A broadcast camera tilts in the open under a flying dolly and needs a rain cover in two halves. This is the left half, y ≥ 0.

Datum: the tilt axis (x = 0, z = 0) and the camera's middle plane (y = 0), x toward the lens.
- Right half: meets this one along y = 0, where a zip joins them.
- Camera: x from -170 to 0, z from -52 to 68, y to 52; sockets reach y = 61.
- Lens: ends at x = 229, where it spans z from -44 to 60 and y to 64. Its front stays open.
- Cradle: an arm out to y = 62, and below the camera down to z = -81. A round hub, 70 mm diameter, leaves along the tilt axis to y = 72. Two hook pads on the arm's outside, 16 mm square and 2 mm thick, at x = -16 and 16, z = -44, hold the cover.
- Tilt motor: 86 mm diameter, round the tilt axis from y = 72.5 outward. It doesn't turn with the camera.
- Motion: 90 degrees up to 100 down. A cover stands 218 mm behind the axis and another at y = 76. A third hangs overhead, from about 220 mm above the axis, and ends 66 mm behind it.
- No noise, little weight.
- It comes off with the camera head in one piece.
- Ten a year.

The cover turns with the camera, so it should add almost no mass and make no sound. I shape and sew it from coated fabric, about 1 mm thick.

Its rear is closed at x = -187, with a 16 mm edge radius. That keeps the rear corners within about 198 mm of the tilt axis, so they pass the cover behind with 20 mm to spare. The sides bulge to y = 65 along the camera, which clears the cradle's arm by 2 mm, the thickness of the hook pads. Loop tape sewn inside takes them. They widen to 69 at the front, where the opening leaves about 4 mm round the lens. In height the cover is full, up to 252 mm near x = 35, and tapers to 114 mm at the front. With the lens straight up, the front's upper edge stands 64 mm behind the axis, so it passes the cover overhead by 2 mm.

Round the hub stands a collar of 73 mm diameter that reaches y = 71. Its 71 mm opening fits the hub closely, so little rain gets in. It stays 5 mm clear of the neighbouring cover, but only 1.5 mm from the tilt motor's face, so its edge must not be sewn further out than y = 71, or it may rub.

A closed collar, 71 mm inside, would be caught between the cradle's arm and the 86 mm motor, and the cover couldn't come off with the head in one piece. So collar and cloth are slit from the collar's lowest point, x = 0, down to the lower rim. An open-ended zip, about 130 mm long and sewn on outside, closes the cloth below the collar. An unbroken zip between the two halves would still tie the slit shut at the rim, so along the bottom that zip comes in two lengths, which meet at x = 0. I ask the right half's designer to sew in its side of them to match.

The model, in FreeCAD:

```python
"""Camera cover left."""

import math
import FreeCAD as App
import Part
from FreeCAD import Vector

STOP_RIM_D = 70
LENS_TO = 229
CHEEK_Y = 54
CHEEK_HUB = 18
CHEEK_D = STOP_RIM_D
CLOTH = 1
CAMERA_COVER = [(x, -top, -low, w, n) for x, low, top, w, n in (
    (-187, -76, 80, 63, 6), (-130, -90, 108, 64, 5), (-50, -114, 126, 65, 7), (35, -123, 129, 65, 6), (125, -106, 110, 65, 4),
    (185, -68, 76, 66, 4.5), (LENS_TO + 2, -50, 64, 69, 6))]
SLIT, FAR = 0.5, 400


def spline(points, first, last):
    """A cubic spline through points at parameters 0, 1, 2..., with first and last as its end derivatives."""
    n = len(points) - 1
    sums = [points[0] * 3 + first, *(p * 6 for p in points[1:-1]), points[-1] * 3 - last]
    factors, poles = [0.5], [sums[0] * 0.5]
    for i in range(1, n + 1):
        factors.append(1 / ((4 if i < n else 2) - factors[-1]))
        poles.append((sums[i] - poles[-1]) * factors[-1])
    for i in range(n - 1, -1, -1):
        poles[i] = poles[i] - poles[i + 1] * factors[i]
    poles = [points[0], points[0] + first * (1 / 3), *poles[1:-1], points[-1] - last * (1 / 3), points[-1]]
    curve = Part.BSplineCurve()
    curve.buildFromPolesMultsKnots(poles, [4] + [1] * (n - 1) + [4], [float(k) for k in range(n + 1)], False, 3)
    return curve.toShape()


def section(x, y0, y1, z1, n, mid):
    """The outline across X at x: y0 to y1 wide (along -Z) at height mid, up to z1 high (along Y). n: 2 an ellipse, 3 full, 6 nearly square."""
    y, half, high, count = (y0 + y1) / 2, (y1 - y0) / 2, z1 - mid, 12
    fine = []
    for k in range(401):
        t = k * math.pi / 400
        rise = abs(math.sin(t)) ** (2 / n) if 0 < k < 400 else 0
        across = half * math.copysign(abs(math.cos(t)) ** (2 / n), math.cos(t))
        fine.append(Vector(x, mid + high * rise, -(y + across)))
    run = [0]
    for a, b in zip(fine, fine[1:]):
        run.append(run[-1] + (b - a).Length)
    points, i = [fine[0]], 0
    for k in range(1, count):
        s = run[-1] * k / count
        while run[i + 1] <= s:
            i += 1
        points.append(fine[i] + (fine[i + 1] - fine[i]) * ((s - run[i]) / (run[i + 1] - run[i])))
    points.append(fine[-1])
    speed = run[-1] / count
    arch = spline(points, Vector(0, speed, 0), Vector(0, -speed, 0))
    return Part.Wire([arch, Part.LineSegment(points[-1], points[0]).toShape()])


def rounded(s, depth):
    """Rows that close the end s over depth, flat with an edge of that radius."""
    x, y0, y1, z1, n = s
    out = []
    for f in (0.12, 0.2, 0.3, 0.4, 0.5, 0.6, 0.7, 0.8, 0.87, 0.93, 0.97, 0.99, 1):
        edge = depth * (1 - f)
        out.append((x + depth * (1 - math.sqrt(1 - f * f)), y0 + edge, y1 - edge, z1 - edge, n))
    return out


def even(rows):
    """Rows at even steps, on curves that pass through the given ones and never overshoot them: a loft through uneven sections bulges."""
    steps = [math.hypot(b[0] - a[0], max(abs(v - u) for u, v in zip(a[1:4], b[1:4]))) for a, b in zip(rows, rows[1:])]
    rates = [[(v - u) / h for u, v in zip(a, b)] for a, b, h in zip(rows, rows[1:], steps)]
    slopes = [rates[0], *([2 * p * q / (p + q) if p * q > 0 else 0 for p, q in zip(a, b)] for a, b in zip(rates, rates[1:])), rates[-1]]
    out, count = [], 6 * min(max(round(sum(steps) / 66), 4), 8)
    for i in range(count):
        s, k = i * sum(steps) / (count - 1), 0
        while k < len(steps) - 1 and s > steps[k]:
            s, k = s - steps[k], k + 1
        t, h = s / steps[k], steps[k]
        out.append([(1 + 2 * t) * (1 - t) ** 2 * a + t * (1 - t) ** 2 * h * p + t * t * (3 - 2 * t) * b + t * t * (t - 1) * h * q
                    for a, b, p, q in zip(rows[k], rows[k + 1], slopes[k], slopes[k + 1])])
    return out


def inside(rows, wall):
    """The same rows a wall further in, square to the surface, and one more beyond the open end."""
    out, signs = [], (-1, 1, 1)
    for k, r in enumerate(rows):
        a, b = rows[max(k - 1, 0)], rows[min(k + 1, len(rows) - 1)]
        leans = [math.atan2((b[i] - a[i]) * sign, b[0] - a[0]) for i, sign in enumerate(signs, 1)]
        steepest = math.sin(max(leans, key=abs))
        shift = wall * (1 if k == 0 else steepest * abs(steepest))
        sides = [r[i] - sign * (wall - shift * math.sin(lean)) / math.cos(lean) for i, (sign, lean) in enumerate(zip(signs, leans), 1)]
        out.append([r[0] + shift, *sides, r[4]])
    beyond = [2 * u - v for u, v in zip(out[-1][:4], out[-2][:4])] + [out[-1][4]]
    return out + [beyond]


def body(rows, wall=0):
    """A smooth solid along X through rows (x, y0, y1, z1, n), closed at its start with an edge radius.
    With wall: the room inside, which reaches a little past the rim."""
    rows = even(rounded(rows[0], 16) + rows[1:])
    if wall:
        rows = inside(rows, wall)
    return Part.makeLoft([section(*r, -wall / 4) for r in rows], True, False, False, 8)


CHEEK_AT = App.Placement(Vector(0, CHEEK_Y + CHEEK_HUB, 0), App.Rotation(Vector(-1, 0, 0), Vector(0, 0, 1), Vector(0, 1, 0)))


def cover_body(wall=0):
    """A cover's outside, or with wall the room in it."""
    d, height = CHEEK_D + 3, 14 + 6 * wall
    collar = Part.makeCylinder(d / 2 - wall, height, Vector(0, 0, -1 + 4 * wall - height))
    return body(CAMERA_COVER, wall).fuse(collar.transformed(CHEEK_AT.toMatrix()))


def make_camera_cover_left():
    """Slit from the collar's lowest point to the lower rim, so that it comes off the hub; an open-ended zip closes the cloth."""
    left = cover_body().cut(cover_body(CLOTH))
    return left.cut(Part.makeBox(SLIT, FAR, FAR, Vector(-SLIT / 2, -FAR / 2, -FAR)))


result = make_camera_cover_left()
Part.show(result)
```
